Stiffen the joint between a motor plate and the square sleeve that carries it, on the anchor drive of a small drill. The plate is 15 mm thick and 109 mm deep, and sticks out sideways from the sleeve to the auger's axis, where it takes 15 kN upward. From that axis, the 88.9 mm sleeve begins at 51.5 mm and stands on the plate. Seen from the front, the sleeve's face lies 44.45 mm ahead of the axis, the plate's edge 54.45 mm, and a 78 mm square motor fills the middle up to 39 mm. A handle is welded to the sleeve's face from 92 mm outward. Sixty a year; it will be painted and splashed with mud.

Alone, the motor plate bends at the sleeve's edge: 15 kN x 51.5 mm over a 109 x 15 mm section is 189 MPa, and it bends the other way whenever an anchor is drawn. A rib standing on edge takes much of that.

The motor occupies the space over the plate's middle, so the rib goes in front. It is 10 mm thick and exactly fills the step between sleeve face and plate edge, 5.45 mm clear of the motor. It reaches 29.5 mm past the sleeve's near side, beyond the rounded corner, so its upright edge is welded to the flat face, and it stops 11 mm short of the handle.

Its foot is 74 mm long, starting 7 mm from the auger's axis. The height falls from 62 mm at the sleeve to 24 mm at the free end, as the bending does. Laser-cut S355 matches both neighbours for welding.

CAD program (CadQuery, mm):

```python
"""Slide gusset, drawn lying: x runs from the auger's axis toward the sleeve, y up from the plate's top, z ahead from the sleeve's face."""

import cadquery as cq

PLATE_T = 10
MAST_A = 96

section = [(7, 0), (MAST_A - 15, 0), (MAST_A - 15, 62), (MAST_A - 39, 62), (7, 24)]
length = PLATE_T

p = cq.Workplane("XY").polyline(section).close().extrude(length)

for (x, y), r in zip(section[2:], (3, 5, 6)):
    p = p.edges("|Z").edges(cq.selectors.NearestToPointSelector((x, y, length / 2))).fillet(r)

result = p
```
